The upper platform of a school robot carries its controller, sensors and head. In mm, x runs rearward from the front axle, y to the right.

- Support: M3 pillars at x 26 and 44, y ±16.
- Controller, M3: (30.9, -23), (79.2, -23), (46.1, 29), (74.1, 29).
- Face plate, M3, hung below: (-35.5, ±15.5).
- Toy-brick snap pins, 4.7 across: (-30, ±8), (-6, ±8), (-22, ±27), (-22, ±43), (23, 27), (23, 43).

Leads from below: motors and cells to sockets facing left at y -34, from x 38 to 77; a floor sensor to the controller's rear; the face panel to just ahead of the controller. The light sensors' leads dip below behind their boards and return there too.

Pressing the head in puts 48 N at (-18, 0). One pin may take 27 N. Bare circuit boards sit close above. Yearly number: 4,000.

All the interfaces are holes in one plane, and bare boards lie above it, so a flat insulating sheet is enough: 3 mm acrylic, cut by laser with no tooling. It measures 128.5 x 95 mm, which leaves 2 mm outside the outermost pin holes.

The nose is a cantilever from the front pillars. The head's 48 N acts 44 mm ahead of them: 48 x 44 / (88.6 x 3² / 6) = 16 MPa. A push on an outer pin also twists the sheet, and its local peak has to be tested.

The lead hole at x 14 lies in this stressed part. It is therefore round, 15 mm across, on the centre line and clear of the pillar holes. The motor leads get a 30 x 13 mm slot at the left edge, behind the front pillars, and the cells a 10 mm hole. A 28 mm window passes the floor sensor's lead.

Pin holes are 4.9 mm, the toy-brick size.

The model, in CadQuery:

```python
"""Deck."""

import cadquery as cq

M3_CLEAR = 3.2
GRID = 8
BRICK_HOLE = 4.9
DECK_PILLARS = [(x, y) for x in (26, 44) for y in (-16, 16)]
DECK_T, DECK_FRONT, DECK_REAR, DECK_WIDTH, DECK_CORNER_R = 3, -40, 88.5, 95, 8
MODULE_HOLES = [(0, -GRID), (0, GRID)]
LIGHT_SENSORS, LED_MODULE = [(-22, -35), (-22, 35)], (23, 35)
HEAD_PINS = [(x, y) for x in (-30, -30 + 3 * GRID) for y in (-GRID, GRID)]
MODULE_PINS = [(x, y + dy) for x, y in [*LIGHT_SENSORS, LED_MODULE] for _, dy in MODULE_HOLES]
SIDE_SLOT, SIDE_SLOT_Y, SENSOR_LEAD_HOLE, CELL_LEAD_HOLE, DECK_WINDOW = (50, 30, 13), 37.5, (1, 37), (78, -36), (61, 2, 28)
FRONT_HOLE = (14, 0, 15)  # round, and clear of the pillars, where the overhanging nose bends the deck most
FACE_SCREWS = [(-35.5, -15.5), (-35.5, 15.5)]
UNO_CORNER = (81.7, -37)
UNO_HOLES = [(14, 2.54), (14, 50.8), (66.04, 7.62), (66.04, 35.56)]
UNO_PILLARS = [(UNO_CORNER[0] - y, UNO_CORNER[1] + x) for x, y in UNO_HOLES]

deck = (
    cq.Workplane("XY", origin=((DECK_FRONT + DECK_REAR) / 2, 0, 0))
    .box(DECK_REAR - DECK_FRONT, DECK_WIDTH, DECK_T, centered=(True, True, False))
    .edges("|Z")
    .fillet(DECK_CORNER_R)
    .faces(">Z")
    .workplane(origin=(0, 0, 0))
    .pushPoints(DECK_PILLARS + UNO_PILLARS + FACE_SCREWS)
    .hole(M3_CLEAR)
    .pushPoints(HEAD_PINS + MODULE_PINS)
    .hole(BRICK_HOLE)
    # Ways for the leads
    .pushPoints([(SIDE_SLOT[0], -SIDE_SLOT_Y)])
    .slot2D(*SIDE_SLOT[1:])
    .cutBlind(-DECK_T)
    .pushPoints([(SENSOR_LEAD_HOLE[0], side * SENSOR_LEAD_HOLE[1]) for side in (-1, 1)] + [CELL_LEAD_HOLE])
    .hole(10)
)
for x, y, d in (FRONT_HOLE, DECK_WINDOW):
    deck = deck.pushPoints([(x, y)]).hole(d)

result = deck
```
